- Forms the upper arm of a small robot: joins the shoulder servo's holder to the fork that carries the elbow.
- Datum: the shoulder's axis, with the arm upright.
- The holder's flat back lies 14.6 mm behind the axis. It has M3 holes at the axis's height and 20 mm above.
- The fork's base, 53 mm wide and 25 mm from front to back, rests on a level face 43 mm above the axis. Its M3 screws are at 7.5 mm radius: left, right and front.
- The servo in its holder reaches 38.5 mm up. The fork's screw heads, 2.4 mm high, must fit between.
- The shoulder can stall at 2.2 N m, which bends the piece front to back.
- Every gram loads the shoulder. Indoors; 1,500 a year.

The two faces stand square to each other, so one bend joins them. The piece is cut by laser from aluminium 5052, 25 mm wide, as much as the fork measures from front to back.

Two limits meet in the thickness. Under the 43 mm face, a 2 mm sheet leaves 2.5 mm above the servo, and the 2.4 mm screw heads just fit. That 0.1 mm is the tightest gap here; a thicker sheet would close it.

A thinner one would yield. At the upper holder screw 21.8 mm of width remains. At stall, 2,200 / (21.8 x 2² / 6) = 151 MPa, below the alloy's yield of about 190 MPa. At 1.5 mm it would be 269 MPa.

The top is left whole between its screws. When the load tips the fork forward, the bending has to reach the left and right screws. On their line 25 - 2 x 3.2 = 18.6 mm remains, and stall gives 2,200 / (18.6 x 2² / 6) = 177 MPa, 7% below yield. A 7 mm hole in the middle would save 0.2 g, but leave only 11.6 mm there, at 284 MPa, well above yield.

The upright leaf ends 6 mm below the axis, past the lower screw. The top is rounded off beyond its three screws to save weight. The bracket is tumbled and anodised black.

The model, in CadQuery:

```python
"""Angle bracket. Joins the shoulder's holder to the upper U-bracket; its origin is on the shoulder's axis."""

import math
import cadquery as cq

M3_HOLE = 3.2
ALU = 2
U_L = 52
BRACKET_W = 25
U_HOLES = 15
HOLDER_BACK = 14.6
HOLDER_GRID = 10
UPPER_ARM = 95
UPPER_WEB = UPPER_ARM - U_L
ANGLE_FOOT = -6  # where the angle bracket ends, from the shoulder


def polar(r, degrees):
    return r * math.cos(math.radians(degrees)), r * math.sin(math.radians(degrees))


ANGLE_SCREWS = (0, 2 * HOLDER_GRID)

half, root_y, root_z = BRACKET_W / 2, HOLDER_BACK - ALU, UPPER_WEB - 2 * ALU
outer_y, outer_z = polar(2 * ALU, 45)
inner_y, inner_z = polar(ALU, 45)

# the bent sheet, seen from the side
bracket = (
    cq.Workplane("YZ")
    .moveTo(-half, UPPER_WEB)
    .lineTo(root_y, UPPER_WEB)
    .threePointArc((root_y + outer_y, root_z + outer_z), (HOLDER_BACK + ALU, root_z))
    .lineTo(HOLDER_BACK + ALU, ANGLE_FOOT)
    .lineTo(HOLDER_BACK, ANGLE_FOOT)
    .lineTo(HOLDER_BACK, root_z)
    .threePointArc((root_y + inner_y, root_z + inner_z), (root_y, UPPER_WEB - ALU))
    .lineTo(-half, UPPER_WEB - ALU)
    .close()
    .extrude(half, both=True)
)
bracket = bracket.faces("<Z").edges("|Y").fillet(3)
bracket = bracket.faces("<Y").edges("|Z").fillet(half - 0.5)

holder_holes = (
    cq.Workplane("XZ", origin=(0, HOLDER_BACK + ALU, 0))
    .pushPoints([(0, z) for z in ANGLE_SCREWS])
    .circle(M3_HOLE / 2)
    .extrude(ALU)
)
# no hole in the middle: the sheet between the left and right screws carries the stall
web_holes = (
    cq.Workplane("XY", origin=(0, 0, UPPER_WEB))
    .pushPoints([polar(U_HOLES / 2, a) for a in (0, 180, 270)])
    .circle(M3_HOLE / 2)
    .extrude(-ALU)
)

result = bracket.cut(holder_holes).cut(web_holes)
```
